An operator's console on a coil winder swings on a flat arm, and this upright carries the arm's fixed end. It stands on a 6.35 steel deck and is held by one M8 × 20 bolt from below. The arm is 25 wide and 9.53 thick, its underside lies 27 above the deck, and its eye is 10.03. Above it come a wave washer, a washer and an M10 lock nut, together 13.9 high. The arm may turn 20° each way: a 4 × 16 dowel must stand 4 proud of the seat, 8.5 from the axis, in a slot in the arm. The console weighs 2 kg about 200 mm out, and keys are pressed with 10 N. When the 55 kg machine is lifted, one leg of a two-leg sling goes round the post under the arm, and may pull with up to 540 N. One per machine, 200 a year.

The load tips the arm with (20 + 10) × 200 = 6,000 N mm. A broad shoulder takes that best, so the post is 25 across, as wide as the arm, and 27 high. At 12.5 mm from the axis the tipping asks 480 N of the stud, about 9 MPa in an M10 thread. The sling asks more of the foot: 540 N sideways at the full height of 27 tips it with 14,580 N mm. At the foot's rim, 12 mm from the axis, that is 1,215 N on the M8 bolt. With 540 N of straight lift on top it is 1,755 N, about 48 MPa, which the bolt holds easily.

It is turned from free-cutting steel in one piece with its stud. The first 9.5 above the shoulder are a plain 10 mm journal for the arm's eye, and the thread starts only above the arm. The stud ends 1 mm beyond the lock nut, so that the nut's insert grips fully.

The foot is tapped M8, 16 deep, for the 13.7 of bolt that comes through the deck. The dowel's hole is reamed 12.5 deep, 0.02 under size. The pin is pressed in 12, which leaves 4 mm standing; driven to the bottom, it would stand only 3.5. Nickel plating protects the post where hands touch it.

The part in OpenSCAD (millimetres):

```openscad
// Console post.

$fn = 96;

FLAT_10 = 9.53;
PIN_PRESS = 0.02;
EDGE = 0.5;
PITCH_8 = 1.25;
CORE_HOLE_8 = 6.8;
THREAD_START_10 = 1;  // chamfer to below the root
POINT = 0.3;  // height of a drill's point, in diameters
LOCK_NUT_H_10 = 11.4;  // ISO 7040
WASHER_10_T = 2;  // ISO 7089
WAVE_T = 0.5;  // DIN 137
CONSOLE_ARM_Z = 27;
CONSOLE_ARM_W = 25;
CONSOLE_ARM_T = FLAT_10;
PIVOT_D = 10;
SWING_PIN_OUT = 4;
ARM_PIN_D = 4;
ARM_PIN_L = 16;
ARM_PIN_R = 8.5;
PIVOT_STUD = CONSOLE_ARM_T + WAVE_T + WASHER_10_T + LOCK_NUT_H_10 + 1;

eps = 0.01;

// A turned piece, from (diameter, z) points.
module turned(points) {
    rotate_extrude()
        polygon([for (p = points) [p[0] / 2, p[1]]]);
}

// A hole, given as (diameter, depth) points from the level `face` toward the level `floor_z`.
module sink(points, face, floor_z) {
    way = sign(floor_z - face);
    turned([
        [0, face - way * eps],
        [points[0][0], face - way * eps],
        for (p = points) [p[0], face + way * p[1]]
    ]);
}

module blind_finish(d, pilot, run_out, face, floor_z, lead) {
    depth = abs(floor_z - face);
    sink([
        if (lead > 0) [d + 2 * lead, 0],
        [d, lead],
        [d, depth],
        [pilot, depth],
        [pilot, depth + run_out],
        [0, depth + run_out + POINT * pilot]
    ], face, floor_z);
}

// The core hole runs that many pitches past the tap.
module blind_tap(d, core_hole, pitch, face, floor_z, lead = 0.2, pitches = 2) {
    blind_finish(d, core_hole, pitches * pitch, face, floor_z, lead);
}

// The drill runs on past the reamer.
module blind_ream(d, face, floor_z, lead = 0.2) {
    blind_finish(d, round(10 * (d - 0.2)) / 10, 0.6, face, floor_z, lead);
}

module console_post() {
    top = CONSOLE_ARM_Z + PIVOT_STUD;
    difference() {
        turned([
            [0, 0],
            [CONSOLE_ARM_W - 2 * EDGE, 0],
            [CONSOLE_ARM_W, EDGE],
            [CONSOLE_ARM_W, CONSOLE_ARM_Z],
            [PIVOT_D, CONSOLE_ARM_Z],
            [PIVOT_D, top - THREAD_START_10],
            [PIVOT_D - 2 * THREAD_START_10, top],
            [0, top]
        ]);
        blind_tap(8, CORE_HOLE_8, PITCH_8, 0, 16);
        translate([ARM_PIN_R, 0, 0])
            blind_ream(ARM_PIN_D - PIN_PRESS, CONSOLE_ARM_Z,
                       CONSOLE_ARM_Z - ARM_PIN_L + SWING_PIN_OUT - 0.5, lead = 0);
    }
}

console_post();
```
